A small humanoid's trunk bends forward and sideways on two crossing axes, and one part links them. Datum: centre of the pitch axis, x left, y back, z up.

- The pitch axis runs along x. The roll axis runs along y at z = 46, centred at y = −20.
- On each axis a motor holder turns 20° either way, 70 mm wide and 20 mm in radius, with a 37 mm motor between its 3 mm cheeks. The cheeks run on, 30 mm wide, to the holder's base: backward from the pitch axis, upward from the roll axis.
- Driving hubs have their faces at x = 41.5 and y = −61.5: 12 mm spigot, and on an 18 mm circle one 3 mm dowel, on the side toward the other axis, and four M3, at 45° and 90° to either side of the dowel. The side opposite the dowel is left to the hub's clamp.
- Bearing housings seat at x = −44.5 and y = 24.5: 16 mm spigot, two M2 screws 21 mm apart.
- Each drive gives 7.5 N m at peak.
- Stop lugs on the motor holders need a face 21.5 mm from each axis.
- A circuit board's bracket hangs underneath by two M3 screws at x = 0, y = −36 and −47.

Dry indoor use; ten a year.

With 46 mm between the axes and 20 mm of swing on each, only 6 mm is left in the middle. Two brackets bolted back to back would need that for sheet alone, with no room for screw heads. So both are one blank of 3 mm 5052-H32: two cheeks bent down for pitch, two bent up for roll. The flat lies midway, 21.5 mm from each axis, which clears the holders' round ends by 1.5 mm and gives their stop lugs a face to land on. When the trunk leans 20° back, the flat's rear edge comes within 0.76 mm of the pitch holder's straight cheeks.

Each drive twists the 26 mm arm behind its hub. A web fills the corners between the side arms and the front one, where both driven cheeks are. It reaches 33 mm sideways and 55 mm forward, so only 6 to 9 mm of plain strip is left before each driven cheek. It runs into the arms with 6 mm radii.

The bracket's screws pass through the front arm. They need button heads, 1.65 mm high, since the roll motor leaves only 3 mm above the flat. After the laser and four bends, the pivot bores are reamed and the two keyways broached.

CAD program (build123d, mm):

```python
"""Waist cross. Two yokes in one blank: cheeks bent down for the pitch axis (the origin), and up for the roll axis. The back cheek has no head."""

import math
from build123d import *

CLEAR = {2: 2.4, 2.5: 2.9, 3: 3.4, 4: 4.5, 6: 6.6}  # ISO 273, medium
DOWEL_D = 3
DOWEL_FREE = DOWEL_D + 0.02
DOWEL_PLAY = 0.3  # each way along a slot or keyway, in which a pin bears only sideways
LEG_T, DECK_T, ARM_T = 3, 2, 1.5  # brackets of the large joints; plates of chest, feet and head; brackets of the small joints
BEND_R = {LEG_T: 4, DECK_T: 2, ARM_T: 1.5}
YOKE_W, YOKE_B = 89, 26
HUB_BOLTS_R = 9
HUB_PILOT_D = 12
KEYWAY_TO = HUB_BOLTS_R + DOWEL_D / 2 + DOWEL_PLAY
HOUSING_PILOT_D = 16
BIG_POT_BOLTS = 10.5
CROSS_RISE, CROSS_HEAD_R, CROSS_BOLTS = 46, 17, (-36, -47)  # waist: pitch axis to roll axis; the round head of its front cheek
CROSS_GUSSET = (33, 55)  # the web between the arms of the waist cross reaches so far sideways, and so far forward
WAIST_Y = 12
TRUNK_Y = -8


def folded(t, *corners):
    """Section of a strip of thickness t, with its bends. Its outside runs through the corners, turning left."""
    outer = [Vector(c) for c in corners]
    normals = [(b - a).normalized().rotate(Axis.Z, 90) for a, b in zip(outer, outer[1:])]
    inward = [normals[0], *(a + b for a, b in zip(normals, normals[1:])), normals[-1]]
    inner = [p + n * t for p, n in zip(outer, inward)]
    with BuildSketch() as section:
        with BuildLine():
            FilletPolyline(*outer, radius=BEND_R[t] + t)
            FilletPolyline(*inner, radius=BEND_R[t])
            Line(outer[0], inner[0])
            Line(outer[-1], inner[-1])
        make_face()
    return section.sketch


def keyhole(radius, width, length):
    """A round head at the origin on a strip that runs toward +y."""
    with BuildSketch() as outline:
        Circle(radius)
        Rectangle(width, length, align=(Align.CENTER, Align.MIN))
        if radius > width / 2:
            fillet(outline.vertices().filter_by(lambda v: 0 < v.Y < radius), 4)
    return outline.sketch


def holes(d, *points):
    with BuildSketch() as circles:
        with Locations(*points):
            Circle(d / 2)
    return circles.sketch


def ring_of(radius, count, start):
    return [(radius * math.cos(a), radius * math.sin(a)) for a in (math.radians(start + 360 * k / count) for k in range(count))]


def corners_of(half_x, half_y, x=0, y=0):
    return sorted({(x + i * half_x, y + j * half_y) for i in (-1, 1) for j in (-1, 1)})


CROSS_RING = ring_of(HUB_BOLTS_R, 4, 45)
HUB_BOLTS = [*corners_of(HUB_BOLTS_R, 0), *CROSS_RING[2:]]  # they leave the clamp's side free
BIG_POT_PAIR = corners_of(0, BIG_POT_BOLTS)


def hub_seat():
    return holes(HUB_PILOT_D, (0, 0)) + holes(CLEAR[3], *HUB_BOLTS)


def keyway():
    """Broached from the bore of a hub's seat, for its dowel."""
    with BuildSketch() as section:
        Rectangle(DOWEL_FREE, KEYWAY_TO, align=(Align.CENTER, Align.MAX))
        Circle(HUB_PILOT_D / 2, mode=Mode.SUBTRACT)
    return section.sketch


def driven_seat():
    return hub_seat() + keyway()


def idler_seat():
    return holes(HOUSING_PILOT_D, (0, 0)) + holes(2, *BIG_POT_PAIR)


PITCH_AXIS, ROLL_AXIS = Plane((0, 0, 0), (0, -1, 0), (1, 0, 0)), Plane((0, TRUNK_Y - WAIST_Y, CROSS_RISE), (-1, 0, 0), (0, -1, 0))  # in the waist cross

side, r, mid, y, (out, ahead) = YOKE_W / 2, YOKE_B / 2, CROSS_RISE / 2, TRUNK_Y - WAIST_Y, CROSS_GUSSET
with BuildPart() as roll_yoke:
    top = CROSS_RISE + CROSS_HEAD_R + 1
    section = folded(LEG_T, (y - side, top), (y - side, mid - LEG_T / 2), (y + side, mid - LEG_T / 2), (y + side, top))
    extrude(Plane.YZ * section, amount=CROSS_HEAD_R + 1, both=True)
    cheeks = [extrude(ROLL_AXIS * keyhole(head, YOKE_B, CROSS_RISE), amount=sense * YOKE_W, mode=Mode.PRIVATE) for head, sense in ((CROSS_HEAD_R, 1), (r, -1))]
    add(cheeks[0] + cheeks[1], mode=Mode.INTERSECT)
    extrude(ROLL_AXIS * Rot(Z=180) * driven_seat(), amount=side, mode=Mode.SUBTRACT)
    extrude(ROLL_AXIS * idler_seat(), amount=-side, mode=Mode.SUBTRACT)
with BuildPart() as part:
    extrude(Plane.XZ * folded(LEG_T, (side, -r - 1), (side, mid + LEG_T / 2), (-side, mid + LEG_T / 2), (-side, -r - 1)), amount=r + 1, both=True)
    extrude(PITCH_AXIS * Rot(Z=180) * keyhole(r, YOKE_B, CROSS_RISE), amount=YOKE_W, both=True, mode=Mode.INTERSECT)
    extrude(PITCH_AXIS * driven_seat(), amount=side, mode=Mode.SUBTRACT)
    extrude(PITCH_AXIS * idler_seat(), amount=-side, mode=Mode.SUBTRACT)
    add(roll_yoke.part)
    with BuildSketch(Plane.XY.offset(mid - LEG_T / 2)):
        Polygon((out, -r), (-out, -r), (-r, -ahead), (r, -ahead), align=None)
    extrude(amount=LEG_T)
    corners = [Vector(sense * x, -at, mid) for sense in (-1, 1) for x, at in ((out, r), (r, ahead))]
    fillet(part.edges().filter_by(Axis.Z).filter_by(lambda e: any((e.center() - corner).length < 0.1 for corner in corners)), 6)
    extrude(holes(CLEAR[3], *((0, at) for at in CROSS_BOLTS)), amount=mid + LEG_T, mode=Mode.SUBTRACT)

result = part.part
```
